The door closes a rover's electronics cabinet against rain. It lies flush in the cabinet's face; positions are from its centre, seen from outside.

- Opening: 352 × 386 mm, corner radius 9, with an even gap of 1 mm.
- Two hinges at the right: M4 screws at x = 163, y = ±122 ± 12.5.
- Two toggle latches at the left: 3.2 mm rivets at x = -150 and -132, y = ±122. Each pulls toward the edge, with up to 250 N as it snaps over and 130 N once shut. The pins of bails and hinges lie about 6 mm outside the door's face.
- Recessed pull, snapped in from outside: body 29 × 84 mm, centred at x = -128.
- A sponge seal presses on the outer 7 mm of the back with 0.03 N per mm of length.
- The seal is squeezed by 2 mm when shut, and must keep at least 1 mm of that all round.
- Ten a year.

A flush door with its seal behind it needs no folded edge, so a flat sheet cut by laser does the job: 350 × 384 mm with 8 mm corners, which keeps the 1 mm gap round the curves too.

Stiffness is the only question. The longest span is along the top, 313 mm from latch to hinge. Take a strip 50 mm wide in 3 mm sheet. Under 0.03 N/mm it bows 5 × 0.03 × 313⁴/(384 × 70,000 × 113) = 0.5 mm. The shut latches bow the door outward too, since they pull 7.5 mm outside the sheet's middle. Each bends its half of the door, 192 mm wide, by 130 × 7.5 × 313²/(8 × 70,000 × 432) = 0.4 mm. Together that is 0.9 mm, which leaves the seal 1.1 mm of squeeze, just over the 1 mm that it must keep. In 2.5 mm sheet the two bows would be 0.8 and 0.7 mm, and the seal would keep only 0.5 mm.

The 3 mm sheet reaches further in, so the door frame's designer is asked to set the seal's seat 0.5 mm deeper, 7 mm behind the cabinet's face. That leaves 1 mm of the frame under the seal, plenty for so light a load. The pull is ordered with barbs for 3 mm sheet.

The pull's opening is 29.4 × 84.4 mm, 0.2 mm clear on each side, so its barbs can snap behind the sheet. Hinge holes are 4.5 mm for M4, which leaves a little room to centre the door; the latch holes are 3.3 mm and fit their rivets closely.

5052 stands the weather well.

CAD program (build123d, mm):

```python
"""Door."""

import math
from build123d import *

CLEAR = {3: 3.4, 4: 4.5, 5: 5.5, 6: 6.6, 8: 9}  # clearance holes, ISO 273
DOOR_W, DOOR_H, DOOR_R, DOOR_GAP = 350, 384, 8, 1
DOOR_T = 3  # stiff enough to keep the seal squeezed along the top
HINGE_X, HINGE_Z = (DOOR_W + DOOR_GAP) / 2, 122
HOOK_X, LATCH_RIVET_HOLE = -180, 3.3
LATCH_DRAW = 0.15  # the shut bail is stretched so far: the catch plate is slid taut in its slots with the lever 35 degrees open, and screwed tight
PULL_CUP = (29, 84, 14)
PULL_X = -128
TORQUE_HINGE_PX = 25  # screw pitch across the pin
TORQUE_HINGE_PY = 25  # screw pitch along the pin
TOGGLE_LATCH_XB = 22  # bail's outer end, from the lever's pivot
TOGGLE_LATCH_BAIL_T = 2  # bail's wire
TOGGLE_LATCH_ZB = 6.5  # bail's pivot above the base's back
TOGGLE_LATCH_E = 6  # bail's pivot behind the lever's pivot
TOGGLE_LATCH_HX = [-10, -28]  # screw holes, from the lever's pivot
TOGGLE_CATCH_PLATE_ZB = 3.5  # middle of the bail above the back: lower than its pivot, so that it draws the door in
BAIL_L = TOGGLE_LATCH_XB + TOGGLE_LATCH_E - TOGGLE_LATCH_BAIL_T / 2
BAIL_DIP = math.degrees(math.asin((TOGGLE_LATCH_ZB - TOGGLE_CATCH_PLATE_ZB) / BAIL_L))
LATCH_REACH = round(BAIL_L * math.cos(math.radians(BAIL_DIP)) - TOGGLE_LATCH_E - TOGGLE_LATCH_BAIL_T / 2 + LATCH_DRAW, 1)  # from the lever's pivot to the hook
FIXED_LEAF_HOLES, DOOR_LEAF_HOLES = ([(HINGE_X + side * TORQUE_HINGE_PX / 2, z + dz * TORQUE_HINGE_PY / 2) for z in (-HINGE_Z, HINGE_Z) for dz in (-1, 1)] for side in (1, -1))
LATCH_HOLES = [(HOOK_X + LATCH_REACH - x, z) for z in (-HINGE_Z, HINGE_Z) for x in TOGGLE_LATCH_HX]

with BuildPart() as door:
    with BuildSketch():
        RectangleRounded(DOOR_W, DOOR_H, DOOR_R)
        with Locations((PULL_X, 0)):
            RectangleRounded(PULL_CUP[0] + 0.4, PULL_CUP[1] + 0.4, 3, mode=Mode.SUBTRACT)
        for d, places in ((CLEAR[4], DOOR_LEAF_HOLES), (LATCH_RIVET_HOLE, LATCH_HOLES)):
            with Locations(*places):
                Circle(d / 2, mode=Mode.SUBTRACT)
    extrude(amount=DOOR_T)

result = door.part
```
